- Each of a machine's two columns has an open duct in its inner face, and cables climb in one of them. This part closes the duct against hands and solder splashes.
- Datum: the deck for height, the column's front edge for depth.
- The duct is open from 73 to 97 mm depth, and runs up from the deck.
- The column has M3 threads at depths 68.5 and 101.5 mm, at heights 15 and 185 mm.
- A beam cover crosses above, its underside at 349.8 mm.
- The column's inner face is flat and 130 mm deep.
- Load: casual knocks only; the cables do not press on it.
- Both columns need one, the same piece if possible: 800 a year.

A flat plate is enough, since the column's face is flat and the cables stay inside. It is laser-cut from 1.2 mm DC01 and powder-coated white. With no bends, and with its holes placed evenly about its width, one piece fits either column.

It is 46 mm wide, from 62 to 108 mm, so it overlaps the 24 mm duct by 11 mm on each side and leaves 6.5 mm from hole centre to edge. It starts 0.5 mm above the deck and ends at 345.8 mm, about 4 mm under the beam cover, so it comes off without disturbing either.

Four 3.4 mm holes match the column's threads. The upper 161 mm has no screw and relies on the sheet's own stiffness, so it may rattle if the plate isn't flat.

The part in OpenSCAD (millimetres):

```openscad
// Duct cover. Flat: x is the depth from the column's front edge, and y the height above the deck.

$fn = 96;

SKIN = 1.2;
CLEAR_3 = 3.4;
BASE_H = 90;
FOOT_H = 15;
DECK = FOOT_H + BASE_H;
BEAM_MID = 518;
DUCT_COVER = [62, 108];
DUCT_SCREW_Y = [68.5, 101.5];
DUCT_SCREW_Z = [15, 185];
COVER_GAP = 0.5;
CARRIAGE_W = 156;
ARM_T = 10;
ARM_PLAY = 0.8;
FASCIA_H = CARRIAGE_W - 2 * (ARM_T + ARM_PLAY);


module area(x, y, radius) {
    translate([x[0] + radius, y[0] + radius])
        offset(r = radius)
            square([x[1] - x[0] - 2 * radius, y[1] - y[0] - 2 * radius]);
}


module ports(points, d) {
    for (p = points)
        translate(p)
            circle(d = d);
}


DUCT_SCREWS = [for (y = DUCT_SCREW_Y, z = DUCT_SCREW_Z) [y, z]];

module cover() {
    linear_extrude(height = SKIN)
        difference() {
            area(DUCT_COVER, [COVER_GAP, BEAM_MID - FASCIA_H / 2 - DECK], radius = 1);
            ports(DUCT_SCREWS, CLEAR_3);
        }
}

cover();
```
